Two bare heater leads, 2.5 mm rods at 220 V, leave a furnace downward through earthed sheet metal, and each needs an insulator; that makes 4,000 a year. Heights are from the underside of the lowest sheet: 9 mm holes on one axis pass sheets at 0 to 1, 10 to 11.5 and 11.5 to 13.5 mm, then a fibre board above. The part is pushed up over the straight lead from below, and the lead is then bent sideways from 5 mm below the datum, at a radius of 4 mm, which must keep the part from falling out. The next lead is 16 mm away and a terminal block 9 mm away, and the upper end sees about 240 °C.

At 240 °C and mains voltage this wants a fired ceramic. Steatite, dry pressed and fired, suits a short headed tube without undercuts or threads.

The shank is 8 mm, which leaves 0.5 mm all round in the 9 mm holes for sheets that do not line up exactly. The bore of 3.2 mm passes the 2.5 mm rod, and the wall between is 2.4 mm. The last 2 mm narrow to 6 mm to find the holes.

The shank is 22 mm long and ends 8.5 mm above the top sheet. With the end face, the surface path from lead to metal there is about 10 mm.

The head is 13 mm across and 6 mm deep. It stops against the lowest sheet and gives a path of about 11 mm on that side. It clears the next sleeve by 3 mm. Its lower end reaches 1 mm past the start of the lead's bend, so the sleeve can sink only a little before the bend holds it.

CAD program (build123d, mm):

```python
"""Lead sleeve. Goes up over its lead from inside the base, through all three sheets; the lead's bend keeps it in."""

from build123d import *

SLEEVE_D, SLEEVE_L, SLEEVE_HEAD, SLEEVE_HEAD_H, SLEEVE_BORE, SLEEVE_NOSE = 8, 22, 13, 6, 3.2, 1


def turned(*outline):
    """The solid that an outline of (r, z) points sweeps round z."""
    with BuildPart() as body:
        with BuildSketch(Plane.XZ):
            Polygon(*outline, align=None)
        revolve(axis=Axis.Z)
    return body.part


bore, shank, head = SLEEVE_BORE / 2, SLEEVE_D / 2, SLEEVE_HEAD / 2

result = turned((bore, -SLEEVE_HEAD_H), (head, -SLEEVE_HEAD_H), (head, 0), (shank, 0), (shank, SLEEVE_L - 2 * SLEEVE_NOSE), (shank - SLEEVE_NOSE, SLEEVE_L), (bore, SLEEVE_L))
```
